This is the belly cover of a round floor robot. Datum: robot centre on the floor, y forward, mm.

The chassis floor is at z 16, with pilot holes at (±110.5,−94) and (±61,114). Rear skirts end at radius 175, z 16. Leave free:

- head: x ±98.6, y −60.5 to 31; above the strip ahead of it, z 21 is the limit
- wheels: x ±(106.6 to 142.6), y −39 to 57
- battery door: x ±69, y 43 to 106.5, underside z 10, its tongues resting on your edge at x ±42
- caster: 42 diameter at (0,135)
- side brush: 24 at (107,93)
- charging pads: 15 x 19 at (±42,126)
- cliff sensors, 22 x 8: radius 153 at ±16°, 157.3 at ±79.5°, 155 at ±115°
- speaker: (−90,102)
- screw heads above you: 5.5 wide at (±109,−55), down to z 11.6; 4.2 wide at (83.5,80.8) and (120,102.5), down to z 11.2, and at (±76.5,73.5) and (±134,73.5), down to z 12.8
- front bumper: its ring, inner radius 165.5, with tabs round (±68,138) and (±155,3), lies from z 13.2 up and slides back 4.7, and 1.6 to each side

Behind y −60.5 carry the sliding dust bin, 201.6 wide, underside z 12.6, 6.4 N. A door sill may press anywhere with 37 N. Yearly: 300,000.

So many openings leave a plate of narrow strips, and the ribs do the work. It is moulded in ABS, 2.9 mm thick, with its underside at z 10, flush with the battery door.

The weakest strip lies between head and battery, 11.7 mm wide. Two 1.6 mm ribs run along it, up to z 18 in the middle and z 14.4 near the ends. They can't hold it alone: even with ribs up to z 20, 37 N in the middle of a 206 mm span would bend it some 6 mm, with only 1 mm free above them. So the chassis takes the push. A third 1.6 mm rib runs along the strip's front edge, y 41.1 to 42.7, between the door's tongues (x ±33), up to z 15.6, and meets the chassis wall between head and battery (y 41.5 to 43.9, from z 16 up) after 0.4 mm. Without it, the wall would be sure to stop that edge only after 1.8 mm, when the door's tongues, 1.3 mm thick, are caught between them. The longest span left is 70 mm, from the end of this rib to the end of the strip; there 37 N bring the upper edges of the tall ribs to about 14 MPa, which ABS carries easily.

A push on the strip's rear edge also twists it about the chassis wall, and this sets the height of the tall ribs. 37 N at 10.5 mm make 390 N mm, half of it to each side; over 103 mm, at a torsional stiffness of some 80,000 N mm², that is a twist of 0.25 rad. The ribs, up to 9 mm from the wall, rise by 0.4 + 2.3 = 2.7 mm, to z 20.7, just under the limit of z 21. From z 20 they would pass it by well over 1 mm.

Ribs beside the wheels stop 0.4 mm short of the chassis, so a hard push is passed on to it. Ledges reach about 5 mm under each side of the bin. Cups round the four screws rise to the chassis and sink the heads. The rear corners turn up to meet the skirts. The gate is in the middle of the underside, on the strip.

CAD program (FreeCAD, mm):

```python
"""Bottom plate."""

import math
import FreeCAD as App
import Part
from FreeCAD import Vector

THIN = 1.6
DRAFT = 1
DEEP_DRAFT = 0.6
CLEAR = 3.3
SKIRT_R = 175
SKIRT_Z = 16
RIM_END_Y = -9
BIN_SEAM = 43
BOTTOM_Z = 10
BOTTOM_TOP = 12.9
FLOOR_Z = 16
FLOOR_R = 165
FLOOR_Y = -4
BOTTOM_SCREWS = [(110.5, -94), (-110.5, -94), (61, 114), (-61, 114)]  # the rear pair lies beside the middle of the bin
DOOR_X = 69
DOOR_Y0 = 43
DOOR_Y1 = 106.5
SUNK_Z = 13.4
PAD_X = 42
PAD_Y = 126
PAD_W = 15
PAD_L = 19
CLIFFS = [(r, s * a) for r, a in ((153, 16), (157.3, 79.5), (155, 115)) for s in (1, -1)]
CLIFF_SIZE = (22, 8, 13)
CASTER_Y = 135
CASTER_WELL_D = 44
SPEAKER_AT = (-90, 102)
CAP_SCREWS = ((76.5, 73.5), (134, 73.5))
FRAME_SCREWS = [(25, 32, 49), (-25, 32, 49), (109, -55, FLOOR_Z), (-109, -55, FLOOR_Z)]
BRUSH_AT = (107, 93)
BRUSH_HUB_D = 24
BRUSH_COVER_SCREWS = [(83.5, 80.8), (120, 102.5)]
BIN_X = 100.8
BIN_Y = -60.5
BIN_Z = 12.6


def polar(r, bearing):
    return r * math.sin(math.radians(bearing)), r * math.cos(math.radians(bearing))


def pair(x, y):
    return [(x, y), (-x, y)]


def facing(r, bearing):
    """A place at that radius and bearing whose +y points outward."""
    return App.Placement(Vector(*polar(r, bearing), 0), App.Rotation(Vector(0, 0, 1), -bearing))


def outline(*points):
    return Part.Face(Part.makePolygon([*points, points[0]]))


def rect(x0, x1, y0, y1, z0, z1, r=0):
    """A block between those limits, with its upright edges rounded by r."""
    box = Part.makeBox(x1 - x0, y1 - y0, z1 - z0, Vector(x0, y0, z0))
    if r:
        uprights = [e for e in box.Edges if abs(e.tangentAt(e.FirstParameter).z) > 0.5]
        box = box.makeFillet(r, uprights)
    return box


def rects(w, h, places, z0, z1, r=0):
    return [rect(x - w / 2, x + w / 2, y - h / 2, y + h / 2, z0, z1, r) for x, y in places]


def discs(d, places, z0, z1, draft=0):
    """Upright pins from z0 to z1; they narrow on the way by the draft."""
    solids = []
    for p in places:
        base = Vector(p[0], p[1], z0)
        if draft:
            top_r = d / 2 - (z1 - z0) * math.tan(math.radians(draft))
            solids.append(Part.makeCone(d / 2, top_r, z1 - z0, base))
        else:
            solids.append(Part.makeCylinder(d / 2, z1 - z0, base))
    return solids


def both(solids):
    """The solids on the right, and their mirror images on the left."""
    return solids + [s.mirror(Vector(0, 0, 0), Vector(1, 0, 0)) for s in solids]


def wedge(half_angle, z0, z1, r=260):
    """The sector that reaches half_angle to each side of the rear."""
    corners = [(0, 0), polar(r, 180 - half_angle), (0, -r), polar(r, 180 + half_angle)]
    return outline(*[Vector(x, y, z0) for x, y in corners]).extrude(Vector(0, 0, z1 - z0))


def tapered_rib(half, y, z0, z1, draft):
    """A rib across the plate that narrows from z0 to z1 by the draft."""
    sections = []
    for z in (z0, z1):
        less = (z - z0) * math.tan(math.radians(draft))
        x, w = half - less, THIN / 2 - less
        sections.append(Part.makePolygon([
            Vector(-x, y - w, z), Vector(x, y - w, z), Vector(x, y + w, z), Vector(-x, y + w, z), Vector(-x, y - w, z),
        ]))
    return Part.makeLoft(sections, True, True)


def turned(*profile, at=(0, 0)):
    """Revolves a profile in (radius, z) about the upright through at."""
    section = outline(*[Vector(r, 0, z) for r, z in profile])
    return section.revolve(Vector(0, 0, 0), Vector(0, 0, 1), 360).translated(Vector(*at, 0))


CASTER_AT = (0, CASTER_Y)
CLIFF_PLACES = [facing(r, a) for r, a in CLIFFS]

# the rear corners turn up to the skirts
plate = turned((150, BOTTOM_Z), (166, BOTTOM_Z), (SKIRT_R - 0.3, 15.2), (SKIRT_R - 0.3, SKIRT_Z - 0.2), (171, SKIRT_Z - 0.2), (165.3, BOTTOM_TOP), (150, BOTTOM_TOP))
rim_end_top = RIM_END_Y + (SKIRT_Z - BOTTOM_Z) * math.tan(math.radians(DRAFT))
front = outline(
    Vector(-200, RIM_END_Y, BOTTOM_Z), Vector(-200, 200, BOTTOM_Z), Vector(-200, 200, SKIRT_Z), Vector(-200, rim_end_top, SKIRT_Z)
).extrude(Vector(400, 0, 0))
plate = plate.cut(front)
plate = plate.fuse(turned((0, BOTTOM_Z), (FLOOR_R - 3.5, BOTTOM_Z), (FLOOR_R - 0.5, BOTTOM_TOP - 0.8), (FLOOR_R - 0.5, BOTTOM_TOP), (0, BOTTOM_TOP), at=(0, -1))).removeSplitter()
plate = plate.cut([rect(-98.6, 98.6, BIN_Y, 31, BOTTOM_Z, SKIRT_Z), rect(-96, 96, -200, BIN_Y + 1, BOTTOM_Z, SKIRT_Z)])
plate = plate.cut(wedge(BIN_SEAM - 0.5, BOTTOM_Z - 1, SKIRT_Z).cut(Part.makeCylinder(165, 20, Vector(0, 0, BOTTOM_Z - 5))))

span = (BOTTOM_Z, BOTTOM_TOP)
openings = both([rect(106.6, 142.6, -39, 57, *span, 4)]) + [rect(-DOOR_X - 0.3, DOOR_X + 0.3, DOOR_Y0 - 0.3, DOOR_Y1 + 0.3, *span, 5)]
openings += discs(CASTER_WELL_D - 1, [CASTER_AT], *span) + discs(BRUSH_HUB_D + 2, [BRUSH_AT], *span) + rects(PAD_W + 1, PAD_L + 1, pair(PAD_X, PAD_Y), *span, 0.5)
cliff = rects(CLIFF_SIZE[0] + 1, CLIFF_SIZE[1] + 1, [(0, 0)], *span, 1.5)[0]
openings += [cliff.transformed(place.toMatrix()) for place in CLIFF_PLACES]
openings += discs(3, [(SPEAKER_AT[0] + x, SPEAKER_AT[1] + y) for x, y in [(0, 0), *(polar(7, a) for a in range(0, 360, 60))]], *span)
plate = plate.cut(openings)

span = (BOTTOM_Z + 1.05, BOTTOM_TOP)
plate = plate.cut(discs(7, FRAME_SCREWS[2:], *span) + discs(5, BRUSH_COVER_SCREWS + [p for at in CAP_SCREWS for p in pair(*at)], *span))
plate = plate.cut(rect(-BIN_X - 0.2, BIN_X + 0.2, -200, BIN_Y, BIN_Z - 0.05, SKIRT_Z))  # the ledges that carry the bin

# ribs run past the wheels, and stiffen the ledges of the bin and the strip that carries the battery door's tongues
span = (BOTTOM_TOP, FLOOR_Z - 0.4)
rails = [
    rect(102.4, 104, -46, 42, *span),
    rect(102.4, 104, -124, -61, *span),
    rect(103, 156, -45.8, -44.2, *span),
    rect(144.4, 146, -52, 16, *span),
    rect(144.4, 146, 41, 62, *span),
]
lattice = rects(THIN, 90, [(x, -90) for x in (117.5, 125)], *span) + rects(THIN, 22, [(133, -90)], *span)
lattice += rects(24, THIN, [(115, y) for y in (-63, -72)], *span) + rects(50, THIN, [(128, y) for y in (-81, -101, -109, -117)], *span)
rails = both(rails + lattice)
floor = Part.makeCylinder(FLOOR_R - 5, 20, Vector(0, FLOOR_Y, BOTTOM_Z - 5))
plate = plate.fuse(rails[0].fuse(rails[1:]).common(floor)).removeSplitter()

span = (BOTTOM_TOP, 14.4)
ribs = both([
    rect(144.4, 146, 15, 42, *span),
    rect(73, 74.6, 33, 72, *span),
    rect(74, 140, 62, 63.6, *span),
    rect(26, 27.6, 110, 140, *span),
    rect(54, 55.6, 120, 140, *span),
])
cross_ribs = (33.2, 37.4)
ribs += rects(2 * 96, THIN, [(0, y) for y in cross_ribs], *span) + [rect(-130, -74, 82, 83.6, *span)]
plate = plate.fuse(ribs).removeSplitter()
plate = plate.fuse([tapered_rib(77, y, 14.4, 18, DEEP_DRAFT) for y in cross_ribs]).removeSplitter()  # low enough to stay under z 21 when the strip twists
plate = plate.fuse(rect(-33, 33, DOOR_Y0 - 0.3 - THIN, DOOR_Y0 - 0.3, BOTTOM_TOP, FLOOR_Z - 0.4)).removeSplitter()  # between the door's tongues, it passes a push on to the chassis

# cups that rise to the chassis, so that the heads lie under the surface
plate = plate.fuse(discs(9.6, BOTTOM_SCREWS, BOTTOM_TOP, FLOOR_Z, DRAFT)).removeSplitter()
plate = plate.cut(discs(6.4, BOTTOM_SCREWS, BOTTOM_Z, SUNK_Z, DRAFT))
plate = plate.cut(discs(CLEAR, BOTTOM_SCREWS, SUNK_Z, FLOOR_Z))

result = plate.removeSplitter()
Part.show(result)
```
